- Fixed half of a 16 mm brushless motor that tilts or rolls a drone's camera. Two a craft, 100,000 a year.
- Heights in mm from the foot, the flange's face away from the rotor.
- Sits in a round recess, 17.7 across, with a flat 8.5 from the axis that sets its angle. The flange's rotor side, at 1.0, rests on a ledge there, round a 16.8 opening through which the rotor passes.
- Wound stator: 7.2 bore, iron from 2.3 to 5.0, coils reaching down to 1.5. Its leads leave through the foot, 6.3 from the axis, opposite the flat.
- Two ball bearings, 6 outside and 2.5 wide, carry a 3 mm shaft. The lower one is flush with the foot; the upper one ends at 6.0, where the rotor bears on its inner ring.
- Rotor: 16.4 across, its skirt starting at 1.3.
- Peak torque 8 mN·m. The air gap is only 0.15, so stator and bearings must be concentric.

The 0.15 mm air gap sets the process. I die-cast the blank in A380 for the volume, then turn the bearing seats and the stator's seat, because casting alone would not hold them concentric.

The flange is 17.6 mm across and 1 mm thick, which keeps 0.3 mm from the rotor's skirt. A flat at 8.45 mm sets the angle in the recess, and a 1.6 mm hole opposite passes the leads.

From the flange rises a tube, 7.15 mm outside, so that the stator slides on with a film of adhesive. A step at 2.3 mm sets the stator's height. Both ends are bored to 6.03 mm for the bearings, which are bonded in. A shoulder 1 mm thick is left between them, so each bearing has a face to stop on. The tube's wall beside them is 0.56 mm, enough for 8 mN·m.

CAD program (OpenSCAD, mm):

```openscad
// Gimbal motor base.

$fn = 96;

flange_d = 17.6;
flange = 1;
tube_d = 7.2;
tube_top = 6;
bearing = [6, 2.5];     // diameter, width
stack_z = 2.3;
lead = [6.3, 1.6];      // distance from the axis, diameter

bearing_play = 0.03;
glue = 0.05;
flange_flat = 8.45;

eps = 0.5;

// Flange, the tube that carries the stator, and two bearing seats with a shoulder between them.
module base_profile() {
    seat = (bearing[0] + bearing_play) / 2;
    wide = bearing[1];
    edge = 0.15;
    tube = (tube_d - glue) / 2;
    waist = seat - 0.5;

    polygon([
        [seat + edge, 0],
        [flange_d / 2 - 0.2, 0],
        [flange_d / 2, 0.2],
        [flange_d / 2, flange],
        [tube + 0.6, flange],
        [tube + 0.6, stack_z],
        [tube, stack_z],
        [tube, tube_top - edge],
        [tube - edge, tube_top],
        [seat + edge, tube_top],
        [seat, tube_top - edge],
        [seat, tube_top - wide],
        [waist, tube_top - wide],
        [waist, wide],
        [seat, wide],
        [seat, edge]
    ]);
}

// What a gimbal motor's flange lacks at its flat.
module flat_cutter() {
    translate([flange_flat, -5, -eps])
        cube([11 - flange_flat, 10, flange + 2 * eps]);
}

difference() {
    rotate_extrude()
        base_profile();
    translate([-lead[0], 0, -eps])
        cylinder(d = lead[1], h = flange + 2 * eps);
    flat_cutter();
}
```
